- Guides electric leads through the folding joint of a multirotor's arm. There is one in each half, mouth to mouth.
- Distances are from the joint's face, along the arm's axis. The metal half is bored 66 up to 22 mm, then 80.4 beyond.
- An arm tube, 80 outside and 74 inside, ends at 24 mm.
- The leads run in a flexible 25 mm conduit. The hinge is 54 mm above the axis and opens by 115°; the conduit then bends over the mouth and slides about 70 mm.
- The two metal faces must close fully on each other.
- Dust and some water.
- Must stay put without being glued; 480 a year.

The conduit slides and bends over this edge at every fold, so I want a slippery, smooth surface: acetal, turned from bar with the bell mouth first.

The mouth opens from a 50 mm bore to 64 mm on a 17 mm radius, so the conduit rolls over a curve instead of a corner. That curve alone turns 54°, and a taut conduit leaves each mouth at up to half the fold, 57.5°, so for the last 3.5° it would bear on a sharp lip. The lip is therefore rounded to 0.5 mm, and the conduit rolls on over that. The bore is twice the conduit's width, which lets it move across as the arm turns. The back edge has a 2 mm chamfer for the conduit's return.

The outside is 65.8 for an easy fit in the 66 bore. A flange, 78 across and 2 thick, fills the gap between the step at 22 and the tube's end at 24, so the tube traps it without screws or glue. The front stops 0.2 mm behind the joint's face and never keeps the metal faces apart.

CAD program (CadQuery, mm):

```python
"""Throat liner. A bell mouth that the leads turn over when the arm folds; z = 0 at the joint face. The tube's end traps its flange."""

from math import sqrt
import cadquery as cq

BOND = 0.2
FOLD_SEAT = 24
FOLD_THROAT = 66
LINER_BORE, LINER_LIP, LINER_ROUND, LINER_FLANGE_D, LINER_FLANGE_T, LINER_EDGE = 50, 64, 17, 78, 2, 2
LIP_EDGE = 0.5  # a round that takes the conduit's last few degrees, where the bell ends
KNUCKLE_PLAY = 0.2
LINER_SEAT, LINER_FACE = FOLD_SEAT - LINER_FLANGE_T, KNUCKLE_PLAY
LINER_BELL = LINER_FACE + sqrt(LINER_ROUND**2 - (LINER_ROUND - (LINER_LIP - LINER_BORE) / 2) ** 2)

r, bore, flange = (FOLD_THROAT - BOND) / 2, LINER_BORE / 2, LINER_FLANGE_D / 2

# The lip's round is tangent to the bell and to the face
bell_x = bore + LINER_ROUND
edge_z = LINER_FACE + LIP_EDGE
edge_x = bell_x - sqrt((LINER_ROUND - LIP_EDGE) ** 2 - (LINER_BELL - edge_z) ** 2)
k = LINER_ROUND / (LINER_ROUND - LIP_EDGE)
lip = (bell_x + k * (edge_x - bell_x), LINER_BELL + k * (edge_z - LINER_BELL))

liner = (
    cq.Workplane("XZ")
    .moveTo(edge_x, LINER_FACE)
    .lineTo(r, LINER_FACE)
    .lineTo(r, LINER_SEAT)
    .lineTo(flange, LINER_SEAT)
    .lineTo(flange, FOLD_SEAT)
    .lineTo(bore + LINER_EDGE, FOLD_SEAT)
    .lineTo(bore, FOLD_SEAT - LINER_EDGE)
    .lineTo(bore, LINER_BELL)
    .radiusArc(lip, -LINER_ROUND)
    .radiusArc((edge_x, LINER_FACE), -LIP_EDGE)
    .close()
    .revolve(360, (0, 0, 0), (0, 1, 0))
)

result = liner
```
